This is the backbone of a helicopter's tail. Positions are from its front end.

- A block grips 0 to 30 mm and a clamp 121 to 133.
- The tail gear case slides over the last 40 mm, up to 1,154. It is shifted to set its gears, then fixed.
- Pipe hangers sit at 224 and 419, fairing supports at 474 and 674, a strut clamp at 858 and box clamps at 890 and 952.
- Everything outside is bored to suit your diameter, up to 34 mm.
- Inside, rubber bearing holders made for a 28 mm bore sit at 286, 579 and 872.
- M3 locating screws enter from the right at 11 and 1,134.

The tail rotor pushes sideways with up to 45 N at 1,186. Don't count on the struts for that. Mass here upsets the balance. Outdoors; 40 a year.

With the bore set at 28 mm by the bearing holders, the wall is what I can choose. One millimetre makes it a 30 x 1 tube, a stock size in 6061.

The worst bending is at the clamp: 45 N x 1,053 mm = 47 N m, and 47,400 / 639 = 74 MPa, about a quarter of yield. A 2 mm wall would double the mass from 280 to 590 g, far behind the rotor, for strength that isn't needed.

The tube is sawn to 1,154 mm and black anodised. It has no steps or flanges, so clamps slide on from either end and can sit anywhere.

Clamping alone could let it turn or creep, so a 3.1 mm hole at each end takes a locating screw through the right wall only. The rear hole is started through the gear case with a 2.5 mm drill once the gears are set, because its place isn't known before. The case then comes off and the hole is opened to 3.1 mm: a drill of that size would strip the case's M3 thread. Do this in a trial fit, with the drive tube's rear bearing not yet glued and a loose pin in its rear gear: once glued and pinned, they hold the case on.

The part in CadQuery (millimetres):

```python
"""Boom."""

import cadquery as cq

BOOM_D = 30
BOOM_WALL = 1
BOOM_FROM = 126
BOOM_TO = 1280

BOOM_KEYS = (BOOM_FROM + 11, BOOM_TO - 20)  # locating screws, from the right; the rear hole is started at 2.5 mm through the tail case's thread once its mesh is set in a trial fit, and opened with the case off


def make_boom():
    tube = (
        cq.Workplane("XY")
        .circle(BOOM_D / 2)
        .circle(BOOM_D / 2 - BOOM_WALL)
        .extrude(BOOM_TO - BOOM_FROM)
    )
    holes = (
        cq.Workplane("YZ")
        .pushPoints([(0, x - BOOM_FROM) for x in BOOM_KEYS])
        .circle(3.1 / 2)
        .extrude(BOOM_D)
    )
    return tube.cut(holes)


result = make_boom()
```
